A picking robot looks along its fingers with a depth camera, and this bracket holds the camera above the tool. Measure from the arm's flange face, z forward along the tool's axis.

The bracket fixes to a round adapter, 78 across, from z = -5 to 17. It has two radial M4 threads at z = 7, 25° either side of the top, 8.5 deep. The camera is 90 wide, 25 high and 25 deep, weighs 72 g, and has two M3 threads in its back, 45 apart across the tool and 5.5 deep. Its colour lens is 31 mm to one side of its middle. The gripper's top is 50 mm above the axis and its front edge is at z = 176. Its jaws, each 12 wide and 29 mm apart when open, stand 45 mm above the axis out to z = 199. The finger tips, at z = 291 and 19 mm above the axis, and 22 mm to either side when open, must be in view.

Leaves and rain touch it, and the arm moves fast. Sixty a year.

The view sets the height. With the camera's axis 92 mm above the tool's and its glass at z = 39, the line to the finger tips passes the gripper's front edge at 52.3 mm, 2.3 mm clear, and from the camera's middle on between the open jaws. But the colour lens sits 31 mm aside, and its line to the nearer tip passes over a jaw: at z = 199 it is 45.7 mm up, 0.7 mm clear, with the jaws open or shut. With the axis at 88 mm it would be 44.2 mm up, 0.8 mm too low, and the jaw would hide the tip.

The shape is a curved saddle, a neck and a crossbar, which a printer makes in one piece. I use PA12 nylon, 14 mm deep along the tool's axis throughout, so that the neck, 18 wide, stays stiff when the arm swings.

The saddle is 6 mm thick, follows the adapter over 68° and takes two M4 x 12 screws with 5 mm of plastic under their heads. Being radial and 50° apart, they stop it from tilting and from turning. In the crossbar, M3 x 16 screws sit in 2 mm counterbores and reach 4 mm into the camera, short of the bottom of its threads.

The model, in CadQuery:

```python
"""Camera post. x points up from the tool's axis; z = 0 is the face that the camera sits on, 14 in front of the arm's flange face."""

from math import cos, radians, sin
import cadquery as cq

CLEAR = {2.5: 2.9, 3: 3.4, 4: 4.5, 5: 5.5, 6: 6.6, 8: 9, 10: 11, 16: 17}
ADAPTER_D = 78
CAMERA_PITCH = 45
EYE_U = 92  # from here the colour lens sees the finger tips over the jaws
POST_T = 14
SADDLE_ANGLE = 25


def polar(r, angle):
    return r * cos(radians(angle)), r * sin(radians(angle))


r, bar = ADAPTER_D / 2, CAMERA_PITCH / 2 + 6
half_angle = SADDLE_ANGLE + 9

# Saddle on the adapter
saddle = (
    cq.Workplane("XY")
    .moveTo(*polar(r, -half_angle))
    .lineTo(*polar(r + 6, -half_angle))
    .threePointArc((r + 6, 0), polar(r + 6, half_angle))
    .lineTo(*polar(r, half_angle))
    .threePointArc((r, 0), polar(r, -half_angle))
    .close()
    .extrude(-POST_T)
)

# Arm, rooted inside the saddle, and the bar that carries the camera
arm = (
    cq.Workplane("XY")
    .box(EYE_U - r - 3, 18, POST_T, centered=(False, True, False))
    .translate((r + 3, 0, -POST_T))
)
crossbar = (
    cq.Workplane("XY")
    .box(16, 2 * bar, POST_T)
    .edges("|Z")
    .fillet(4)
    .translate((EYE_U, 0, -POST_T / 2))
)
post = (
    crossbar.union(arm)
    .edges("|Z")
    .edges(cq.selectors.BoxSelector((EYE_U - 9, -10, -POST_T), (EYE_U - 7, 10, 0)))
    .fillet(3)
    .union(saddle)
)

# Saddle screws, with their heads' seats 5 outside the adapter
for angle in (-SADDLE_ANGLE, SADDLE_ANGLE):
    x, y = polar(r + 9, angle)
    plane = cq.Plane(origin=(x, y, -POST_T / 2), xDir=(0, 0, 1), normal=(*polar(1, angle), 0))
    post = (
        post.copyWorkplane(cq.Workplane(plane))
        .pushPoints([(0, 0)])
        .cboreHole(CLEAR[4], 8.5, 4, depth=11)
    )

# Camera screws, from the back
back = cq.Plane(origin=(EYE_U, 0, -POST_T), xDir=(1, 0, 0), normal=(0, 0, -1))
post = (
    post.copyWorkplane(cq.Workplane(back))
    .pushPoints([(0, -CAMERA_PITCH / 2), (0, CAMERA_PITCH / 2)])
    .cboreHole(CLEAR[3], 6.5, 2)
)

result = post
```
